Motor cables in a drone's arms pass through drilled metal holes, and something must keep the edges off their sheath.

The cable is 7 mm across. The hole is 16 mm wide, and there are two places for each of the eight arms. In the first, the hole opens at a folding joint and is about 33 mm deep, measured from the joint's face. The arm swings through 105 degrees there and pulls the cable sideways over the edge. Nothing may stick out of that face. In the second, the cable enters a motor housing and only vibrates. That hole is only 12 mm deep, and opens into the end of the arm's tube, which is 23 mm wide inside.

It should go in by hand, stay put without glue, and stand spray and sun. One type for both places, 1,600 a year.

One rubber sleeve does both jobs. EPDM stands weather and spray, and it is soft against the sheath.

The outside is 16.4 mm for a 16 mm hole. That squeezes the sleeve 2.4% smaller across; nothing backs its bore, so the 2 mm wall gets no thinner. With EPDM of 4 MPa, it presses on the hole with about 0.03 MPa. At a friction of 0.5, it takes about 17 N to shift it in the joint and 9 N in the housing. It weighs under 3 g, so vibration won't move it. The folding cable drags on it too, but also presses it against the hole: at the same friction, each newton of drag adds a newton of hold. So that should hold the sleeve without glue while a thumb can still push it in. The bore is about 12 mm once fitted, so the 7 mm cable runs loose and can slide when the arm folds.

It is 22 mm long. Set 0.5 mm below the joint's face, it stays clear of the moving half and still lines two thirds of the hole. In the housing, it lines all 12 mm of the hole, and the other 10 mm stand free in the arm's tube. With no flange, it is just a length cut from rubber tube, which needs no mould. Plain extruded tube of this size can vary by 0.5 mm either way, though, and some sleeves would then be loose. So the tube must be ordered ground outside, to between 16.4 and 16.8 mm. At 16.8 mm the push doubles to about 34 N, which a thumb still manages.

CAD program (CadQuery, mm):

```python
"""Cable bush."""

import cadquery as cq

BRANCH_WAY = 16
CABLE_BUSH = (BRANCH_WAY + 0.4, 2, 22)  # a rubber lining, 0.4 mm larger than its cable way


def tube(d, wall, length):
    return cq.Workplane("XY").circle(d / 2).circle(d / 2 - wall).extrude(length)


result = tube(*CABLE_BUSH)
```
